The tail feathers of a palm-sized mechanical bird need a holder that rocks with its tail lever. Five real feathers, up to 18 mm long with 0.9 mm quills, should spread up to 13 degrees to each side and hang 9 to 26 degrees below level, the outer ones lowest. Measured from the lever's pivot, their roots come out 16 mm behind and about 5 mm below. The lever is a flat strip, 0.6 mm thick, whose rear end lies 12 mm behind and 4.7 mm below the pivot, with its inner face 2.4 mm from the bird's middle plane. The hollow body there is about 9 mm wide and 7 mm high inside, and the tail swings about 5 degrees. It has to be light, for a return spring of hair-thin wire. Quantity: 300 a year.

Five holes at five different angles in a piece under 9 mm long would each need a set-up on a drill. Printed in resin they cost nothing extra, and the piece weighs a fraction of a gram.

The stub is 4.8 wide, so one flank lies flat on the lever's inner face. A nose runs forward along the lever to lengthen the glued joint. At the rear it is 3.2 high, which leaves room in the body for the swing.

The holes are 1.0 across and 3 deep, with 0.1 of room for glue. They sit in two rows, three above and two below, so that five quills fit in the width. Because the feathers fan out, the holes close up inside, to walls of about 0.1 at their bottoms, and the two outermost just break out of the stub's top there. That does no harm, since the quills are glued in.

The part in build123d (millimetres):

```python
"""Tail. A stub that is glued to the tail lever, with a hole for each tail feather.
x points forward and z up; the lever's pivot is at x = -12, z = 4, and the bird's middle plane is y = 0."""

import math
from build123d import *

def sin(angle):
    return math.sin(math.radians(angle))


def cos(angle):
    return math.cos(math.radians(angle))


def polar(radius, angle, about=(0, 0)):
    return (about[0] + radius * cos(angle), about[1] + radius * sin(angle))


def bearing(a, b):
    """The direction from a to b, in degrees."""
    return math.degrees(math.atan2(b[1] - a[1], b[0] - a[0]))


BIRD_LEVER_Y = 2.4
TAIL_PIVOT = (-12, 4)
QUILL_D = 0.9
QUILL_DEPTH = 3
TAIL_END, TAIL_STUB_H = (-28, -1), 3.2
TAIL_QUILLS = [  # feather, its hole to the left of and over the tail's middle, then its droop, spread and roll
    ("Long tail feather", 0, 0.6, 9, 0, 0), *[row for side in (1, -1) for row in (("Long tail feather", side * 0.85, -0.65, 15, side * 5, side * 6), ("Short tail feather", side * 1.7, 0.5, 26, side * 13, side * 14))]]
ON_END = (Align.CENTER, Align.CENTER, Align.MIN)


def outline(*corners):
    """A flat shape through (x, y) corners; a third number rounds that corner."""
    if sum(a[0] * b[1] - a[1] * b[0] for a, b in zip(corners, (*corners[1:], corners[0]))) < 0:
        corners = corners[::-1]
    with BuildSketch() as shape:
        Polygon(*[corner[:2] for corner in corners], align=None)
        for radius in {corner[2] for corner in corners if len(corner) > 2}:
            fillet([shape.vertices().sort_by_distance((*corner[:2], 0))[0] for corner in corners if corner[2:] == (radius,)], radius)
    return shape.sketch


def arm(*nodes):
    """The outline of a lever: (x, y, radius) circles, each joined to the next by tangents."""
    with BuildSketch() as shape:
        for (*a, ra), (*b, rb) in zip(nodes, nodes[1:]):
            way, open_by = bearing(a, b), math.degrees(math.acos((ra - rb) / math.dist(a, b)))
            with BuildLine():
                Line(polar(ra, way - open_by, a), polar(rb, way - open_by, b))
                ThreePointArc(polar(rb, way - open_by, b), polar(rb, way, b), polar(rb, way + open_by, b))
                Line(polar(rb, way + open_by, b), polar(ra, way + open_by, a))
                ThreePointArc(polar(ra, way + open_by, a), polar(-ra, way, a), polar(ra, way - open_by, a))
            make_face()
    return shape.sketch


TAIL_ROOT = (-24, -0.7)
QUILL_PLACES = [(name, Pos(TAIL_END[0], y, TAIL_END[1] + z) * Rot(0, 0, 180 - spread) * Rot(0, droop, 0) * Rot(-roll, 0, 0)) for name, y, z, droop, spread, roll in TAIL_QUILLS]

(x, z), half = TAIL_END, TAIL_STUB_H / 2
with BuildPart() as tail:
    with BuildSketch(Plane.XZ):
        add(arm((*polar(4, bearing(TAIL_ROOT, TAIL_PIVOT), TAIL_ROOT), 1), (*TAIL_ROOT, 1.1)))
        add(outline((x, z - half), (x + 4.5, z - half + 0.6, 0.5), (x + 4.5, z + half + 1, 0.5), (x, z + half)))
    extrude(amount=BIRD_LEVER_Y, both=True)
    for _, place in QUILL_PLACES:
        with Locations(place * Pos(1, 0, 0) * Rot(0, -90, 0)):
            Cylinder((QUILL_D + 0.1) / 2, QUILL_DEPTH + 1, align=ON_END, mode=Mode.SUBTRACT)

result = tail.part
```
